- A lifting boom hangs between two upright plates whose inner faces are 250 mm apart. Only one of the plates is joined to the arm that carries everything. This part ties the other plate to it.
- Datum: the boom's pivot pin, x forward, y up. The pin of the lift cylinder is at (170, −500).
- Free room between the plates: x from −200 to 0, y from −370 to −170. Boom foot and cylinder swing outside it.
- Load: half the boom's moment, 36 kNm, passes through this part as twist, with about 6 kN of weight. A back plate also joins the plates, but isn't counted on.
- Outdoors; lifted and lowered many times a day.
- Yearly need: 12.

The part works in torsion, and that decides the section: it must be closed. A channel or a pair of flat bars would twist and let the free plate lag behind.

I use a square hollow section, 160 × 160 × 10 mm, in S355. The middle line of its wall encloses 150 × 150 = 22,500 mm². The shear stress is then 36 × 10⁶ / (2 × 22,500 × 10) = 80 MPa, against about 205 at yield. That reserve is for the welds, which see the same twist many times a day. A 100 mm square with the same wall would reach 222 MPa and fail.

The length is 250 mm, exactly the gap, so both sawn ends lie flat on the plates and are welded all round. The section fits the free room with at least 15 mm to spare. Sawing to length is the only operation.

The part in FreeCAD (millimetres):

```python
"""Boom fork tube.

The origin is the tube's middle and X runs along its length, not forward as in the brief.
In place the tube lies square to the two plates, its axis at (-100, -275) from the boom's pivot pin.
"""

import FreeCAD as App
import Part
from FreeCAD import Vector

BEAM = 160
BEAM_WALL = 10
RISER_SIDE, POST_WIDTH = -250, 370
BOOM_SIDE = 60
BOOM_FORK = 2 * (BOOM_SIDE - RISER_SIDE - POST_WIDTH / 2)


def rounded_bar(width, height, radius, length):
    """A solid bar along X, centred on the origin, with its long edges rounded."""
    bar = Part.makeBox(length, width, height, Vector(-length / 2, -width / 2, -height / 2))
    long_edges = [e for e in bar.Edges if e.BoundBox.XLength > length / 2]
    return bar.makeFillet(radius, long_edges)


def box_section(size, wall, length):
    """A hollow section along X, with its corners of twice the wall."""
    outer = rounded_bar(size[0], size[1], 2 * wall, length)
    inner = rounded_bar(size[0] - 2 * wall, size[1] - 2 * wall, wall, length)
    return outer.cut(inner)


size = BEAM
wall = BEAM_WALL
length = BOOM_FORK

result = box_section((size, size), wall, length)
Part.show(result)
```
